The gripper of a blank feeder hangs on a round post of 65 mm, which a setter raises, turns and takes out by hand. Design the fixed half of its holder. The datum is the post's axis at the underside of the pad above.

- Pad: M12 threads at x ±37, y ±41, screws from below with 18 mm heads. 6 mm dowels stand out 9 mm at y ±44.
- A loose cap grips the post from −x. Its two M10 screws come in at y ±43, 78 mm down.
- An index plunger, M16 × 1.5 and 28 mm long, points at the post from +y, 43 mm down. With its locknut on, 20 mm of it enters the holder.
- The gripper's tee rises to 186 mm under the pad.

End stops bring 600 N along the post and 120 N m of bending. Oily hands and blanks. 12 a year.

Half a barrel under a flange does it. The post runs up through the flange, and the cap closes the other half across a 2 mm split. The holder is 103 mm high, which gives the post a long seat against bending and leaves 83 mm over the tee.

With about 15 kN in each M10 screw, friction holds 2 × 0.12 × 30 kN = 7 kN along the post, against 600 N. Bending loads a pair of M12 screws with 120 / 0.074 = 1.6 kN at most.

The barrel is 88 mm across, so the wall is 11 mm and the M12 heads pass it by 2 mm. The lug on +y stays solid down to 59 mm, where the plunger finds 21 mm of thread.

It is milled from a 6061-T6 block and bored to 65.2 mm. A round hole and a slot take the dowels. Anodising keeps oily hands and wear off the metal.

The part in FreeCAD (millimetres):

```python
"""Flange clamp."""

import FreeCAD as App
import Part
from FreeCAD import Vector
import math

CLAMP_PLAY, SPLIT = 0.2, 2  # a clamp's bore over its tube, and the gap that its screws close
POST_D = 65
FLANGE_X, FLANGE_Y, FLANGE_T, FLANGE_R = 100, 108, 23, 13
FLANGE_SCREWS, FLANGE_DOWELS = (74, 82), 88
BARREL_D = 88
CLAMP_H = 103
LUG_X = 15
LUG_FILLET = 8.5
INDEX_BOSS_H = 59  # the rear lug is solid down to here, for the plunger
PINCH_Y = 43
PINCH_Z = -78
INDEX_Z = -43
INDEX_PLUNGER = (16, 28, 19, 8, 8, 22)  # thread, its length, hexagon, pin, travel, knob
CLEAR = {4: 4.5, 5: 5.5, 6: 6.6, 8: 9, 10: 11, 12: 13.5, 16: 17.5}
LEAD_IN = 0.5
DOWEL_PLAY, DOWEL_RUN, DOWEL_DEEP = 0.02, 2, 11  # the slot for the second dowel of a pair: room across and along, and its depth
X, Y, Z = Vector(1, 0, 0), Vector(0, 1, 0), Vector(0, 0, 1)


def grid(across, along, x=0, y=0):
    """The four corners of a hole pattern."""
    return [(x + i * across / 2, y + j * along / 2) for i in (-1, 1) for j in (-1, 1)]


def level(points, z):
    return [(x, y, z) for x, y in points]


def drill(part, points, out, d, depth):
    """Holes from the face that looks along out."""
    return part.cut([Part.makeCylinder(d / 2, depth, Vector(*p), out * -1) for p in points])


def seat(part, points, out, d, depth):
    """Fitting bores, with a lead-in."""
    part = drill(part, points, out, d, depth)
    return part.cut([Part.makeCone(d / 2 + LEAD_IN, d / 2, LEAD_IN, Vector(*p), out * -1) for p in points])


def dowel_slot(x, y, d=6):
    """It points at the pair's round hole, and takes up the scatter of their distance."""
    r = (d + DOWEL_PLAY) / 2
    low, high = y - DOWEL_RUN / 2, y + DOWEL_RUN / 2
    a, b = Vector(x + r, low, 0), Vector(x + r, high, 0)
    c, e = Vector(x - r, high, 0), Vector(x - r, low, 0)
    return Part.Face(Part.Wire([
        Part.LineSegment(a, b).toShape(),
        Part.Arc(b, Vector(x, high + r, 0), c).toShape(),
        Part.LineSegment(c, e).toShape(),
        Part.Arc(e, Vector(x, low - r, 0), a).toShape(),
    ]))


def slotted(part, x, y, depth=DOWEL_DEEP):
    """A fitting slot in the top face, with a lead-in."""
    part = part.cut(dowel_slot(x, y).extrude(Z * -depth))
    rim = [e for e in part.Edges
           if e.BoundBox.ZMin > -0.01 and (e.CenterOfMass - Vector(x, y, 0)).Length < 6]
    return part.makeChamfer(LEAD_IN, rim)


def flange_plate():
    plate = Part.makeBox(FLANGE_X, FLANGE_Y, FLANGE_T, Vector(-FLANGE_X / 2, -FLANGE_Y / 2, -FLANGE_T))
    return plate.makeFillet(FLANGE_R, [e for e in plate.Edges if e.BoundBox.ZLength > FLANGE_T / 2])


def half_barrel():
    """What lies on +x of the split: the barrel with its two lugs."""
    r = BARREL_D / 2
    # the fillet between lug and barrel
    cx = LUG_X + LUG_FILLET
    cy = math.sqrt((r + LUG_FILLET) ** 2 - cx ** 2)
    centre = Vector(cx, cy, 0)
    inward = centre * (-1 / centre.Length)
    middle = inward - X
    on_lug = centre - X * LUG_FILLET
    on_fillet = centre + middle * (LUG_FILLET / middle.Length)
    on_barrel = centre + inward * LUG_FILLET

    def front(p):
        return Vector(p.x, -p.y, p.z)

    inner, outer = Vector(SPLIT / 2, FLANGE_Y / 2, 0), Vector(LUG_X, FLANGE_Y / 2, 0)
    outline = Part.Wire([
        Part.LineSegment(front(inner), front(outer)).toShape(),
        Part.LineSegment(front(outer), front(on_lug)).toShape(),
        Part.Arc(front(on_lug), front(on_fillet), front(on_barrel)).toShape(),
        Part.Arc(front(on_barrel), Vector(r, 0, 0), on_barrel).toShape(),
        Part.Arc(on_barrel, on_fillet, on_lug).toShape(),
        Part.LineSegment(on_lug, outer).toShape(),
        Part.LineSegment(outer, inner).toShape(),
        Part.LineSegment(inner, front(inner)).toShape(),
    ])
    return Part.Face(outline).extrude(Z * -CLAMP_H)


PINCH_AT = [(y, PINCH_Z) for y in (-PINCH_Y, PINCH_Y)]


def make_flange_clamp():
    boss = Part.makeBox(2 * LUG_X, FLANGE_Y / 2, INDEX_BOSS_H, Vector(-LUG_X, 0, -INDEX_BOSS_H))
    clamp = flange_plate().fuse([half_barrel(), boss]).removeSplitter()
    clamp = seat(clamp, [(0, 0, -CLAMP_H)], Z * -1, POST_D + CLAMP_PLAY, CLAMP_H)
    clamp = drill(clamp, level(grid(*FLANGE_SCREWS), 0), Z, CLEAR[12], FLANGE_T)
    clamp = seat(clamp, [(0, -FLANGE_DOWELS / 2, 0)], Z, 6, 10)
    clamp = slotted(clamp, 0, FLANGE_DOWELS / 2)
    clamp = drill(clamp, [(SPLIT / 2, y, z) for y, z in PINCH_AT], X * -1, 10, BARREL_D / 2)
    clamp = drill(clamp, [(0, FLANGE_Y / 2, INDEX_Z)], Y, INDEX_PLUNGER[0], FLANGE_Y / 2)  # M16 x 1.5
    return clamp.removeSplitter()


result = make_flange_clamp()
Part.show(result)
```
